This is the hand grip of a ratchet cutter's moving handle. The fingers lie over its outer side, often in wet gloves, and pull with up to 400 N. Datum: the handle's axle, x running back along the handle, y outward.
- Steel core: two 2 mm cheeks with a 3.2 mm gap between them, 7.2 mm thick in all, from x = 32 to 162. The inner edge is straight at y = 2; the outer edge is at 20.5 at the front, 15.5 at x = 50 and 7.8 at the end.
- The inner edge has barbs 0.7 mm high between x = 104 and 150. Three rivet heads stand 0.6 mm proud on each side.
- The grip goes on from the end and must stay on without glue.
- With the handles shut, the other grip lies at y = −2 at x = 32, −4.5 at x = 45 and −18 at x = 167.
- The hand must not slip forward onto the housing.
- Yearly need: 10,000.

A soft, grippy skin that stretches over barbs points to TPE. It is injection moulded in one piece, parted in the middle plane, with a long slide for the core's pocket.

The pocket is 0.2 mm a side smaller than the steel, so the grip sits tight, and the barbs bite into its plain wall. At the sides about 3.5 mm of TPE covers the steel, and 2.7 mm on the inner side along the fingers' length; the end wall is just under 6 mm.

Sections are more rounded on the outer side, where the fingers press. Three ripples, 19 mm apart and 1.8 mm high, keep wet gloves from sliding. At the front a 5 mm thick guard stands about 22 mm above the grip and stops the hand short of the housing. On the inner side the grip stays within 2 mm of the axle's line, and the guard's foot within 4 mm, so both clear the other handle.

The model, in CadQuery:

```python
"""Upper grip. The handle's axle is at the origin and the grip runs along -x, so the brief's x = 32 is -32 here."""

from math import cos, radians, sin, tan
import cadquery as cq


def polar(radius, angle):
    return cq.Vector(radius * cos(radians(angle)), radius * sin(radians(angle)))


MOULD_DRAFT = 1
CHEEK_T, CHEEK_GAP = 2, 3.2
HANDLE_T = 2 * CHEEK_T + CHEEK_GAP
TANG = [(-32, 20.5, 0), (-50, 15.5, 30), (-162, 7.8, 2), (-162, 2, 2), (-32, 2, 0)]
RIPPLES, RIPPLE_X, RIPPLE_PITCH, RIPPLE_H, RIPPLE_FALL = 3, -58, 19, 1.8, 1.5


def ripple_row(k):
    """The upper grip's section, k finger ripples from the first hollow."""
    swell = RIPPLE_H * sin(radians(180 * k)) ** 2
    return RIPPLE_X - k * RIPPLE_PITCH, -0.5, 19 - k * RIPPLE_FALL + swell, 14 + (swell - k) / 6


UPPER_GRIP = [
    [(-32, 0, 23.5, 15.5), (-44, 0, 23, 15.5)],
    [(-44, 0, 23, 15.5), (-50, -0.3, 20.5, 14.6), ripple_row(0)],
    *[[ripple_row(k + j / 6) for j in range(7)] for k in range(RIPPLES)],
    [ripple_row(RIPPLES), (-135, -1, 14, 13.5), (-161.5, -2, 12.8, 13.5)],
]
UPPER_GUARD = ([(-45, -5), (-40.5, 47)], [(-4, 0, 0), (-4, 10, 3), (22, 13.5, 60), (45, 11, 10), (45, 0, 0)])  # its face in side view, half its outline
GUARD_T, GUARD_ROUND, GUARD_BLEND = 5, 1.9, 1.5
END_L, END_ROUND, END_SLANT = 6, 3, 3.5
TANG_TIGHT = 0.2


def outline(corners, plane="XY", origin=(0, 0, 0)):
    """A closed outline from corners (x, y, radius)."""
    points = [cq.Vector(x, y) for x, y, _ in corners]
    wp = cq.Workplane(plane, origin=origin)
    for i, (_, _, r) in enumerate(corners):
        corner = points[i]
        back = (points[i - 1] - corner).normalized()
        ahead = (points[(i + 1) % len(points)] - corner).normalized()
        half_angle = back.getAngle(ahead) / 2
        reach = r / tan(half_angle)
        start, end = corner + back * reach, corner + ahead * reach
        wp = wp.lineTo(start.x, start.y) if i else wp.moveTo(start.x, start.y)
        if r:
            middle = corner + (back + ahead).normalized() * (r / sin(half_angle) - r)
            wp = wp.threePointArc((middle.x, middle.y), (end.x, end.y))
    return wp.close()


def grip(runs, guard):
    """A grip's outside: D-shaped sections, round toward the fingers or palm, and the guard."""
    x, y0, y1, t = runs[-1][-1]
    quarter = [(p.y, END_ROUND * (1 - p.x)) for p in (polar(1, a) for a in (0, 30, 55, 80))]
    end = [(x - END_L * s, y0 + k, y1 - END_SLANT * s - k / 2, t - 2 * k) for s, k in quarter]
    body = cq.Workplane()
    for run in [*runs, end]:
        sections = []
        for x, y0, y1, t in run:
            flat, full = 0.3 * min(t, y1 - y0), 0.47 * min(t, y1 - y0)
            r0, r1 = (flat, full) if y1 > 0 else (full, flat)
            corners = [(y0, -t / 2, r0), (y1, -t / 2, r1), (y1, t / 2, r1), (y0, t / 2, r0)]
            sections.append(outline(corners, "YZ", (x, 0, 0)).val())
        body = body.union(cq.Solid.makeLoft(sections))

    (a, b), tongue = guard
    half = (
        outline([(*a, 0), (*b, 0), (b[0] - GUARD_T, b[1], 0), (a[0] - GUARD_T, a[1], 0)])
        .extrude(15, taper=MOULD_DRAFT)
        .intersect(outline(tongue, "YZ").extrude(200, both=True))
    )
    half = (
        half.edges()
        .filter(lambda e: e.Center().z > 0.01 and e.BoundingBox().xlen < GUARD_T - 1)
        .fillet(GUARD_ROUND)
    )

    # the upper half, with the guard blended into the grip on both of its faces
    body = body.intersect(cq.Workplane().box(400, 200, 50, centered=(True, True, False))).union(half)
    body = (
        body.faces()
        .filter(lambda f: f.BoundingBox().ylen > 40)
        .edges(cq.selectors.BoxSelector((-60, -1, 0.01), (-30, 24, 8)))
        .fillet(GUARD_BLEND)
    )
    return body.mirror("XY", union=True)


def tang():
    """The room that the cheeks are pressed into."""
    return (
        outline(TANG)
        .offset2D(-TANG_TIGHT, "intersection")
        .extrude(HANDLE_T / 2 - TANG_TIGHT, both=True)
        .translate((TANG_TIGHT, 0, 0))
    )


result = grip(UPPER_GRIP, UPPER_GUARD).cut(tang())
```
